- One of two pieces that grip a carburettor's neck in its crankcase socket.
- They lie in a 5 mm cross bore, open at both ends, 9.5 mm to each side of its middle.
- The neck is a 13.96 mm phenolic-covered cylinder. Its axis crosses at right angles, 8.6 mm from the bore's axis, level with the bore's middle.
- An M2.5 x 16 screw comes through the opposite piece, which ends 0.8 mm from the middle. The screw's head seats 9.5 mm out on that side.
- The servo can push the throttle with 50 N. The grip must release for service.
- Fuel, oil and vibration. 4,000 a year.

The bore overlaps the neck by less than a millimetre, so this piece works as a wedge. It is a 4.95 mm cylinder with a scallop of the neck's own radius, 6.98 mm. When the screw draws both pieces together, the scallops ride against the neck and press it to the far side of the socket. The matching radius spreads the force on the phenolic, and it stops the nut from turning with the screw.

It is 8.7 mm long and ends 0.8 mm short of the middle, so a gap of 1.6 mm remains to be drawn up. The M2.5 thread runs right through, and the screw engages 5.7 mm of it.

At the inner end only 0.4 mm is left between thread and scallop. That rules out aluminium, so it is turned from free-cutting steel and blackened. The outer end is chamfered.

The model, in FreeCAD:

```python
"""Retainer nut."""

import FreeCAD as App
import Part
from FreeCAD import Vector

RETAINER_AT = (8.6, 17.5)
RETAINER_REACH = 9.5
RETAINER_GAP = 0.8
RETAINER = [(4.95, RETAINER_GAP), (4.95, RETAINER_REACH - 0.3), (4.4, RETAINER_REACH)]
INSULATOR_D = 13.96

hole = 2.5

insulator = Part.makeCylinder(
    INSULATOR_D / 2, 6, Vector(-RETAINER_AT[0], -3, 0), Vector(0, 1, 0)
)

(body_d, body_z), (shoulder_d, shoulder_z), (tip_d, tip_z) = RETAINER
body = Part.makeCylinder(body_d / 2, shoulder_z - body_z, Vector(0, 0, body_z))
tip = Part.makeCone(
    shoulder_d / 2, tip_d / 2, tip_z - shoulder_z, Vector(0, 0, shoulder_z)
)
bore = Part.makeCylinder(hole / 2, RETAINER_REACH + 1)

sleeve = body.fuse(tip).cut(bore).cut(insulator).removeSplitter()

result = sleeve
Part.show(result)
```
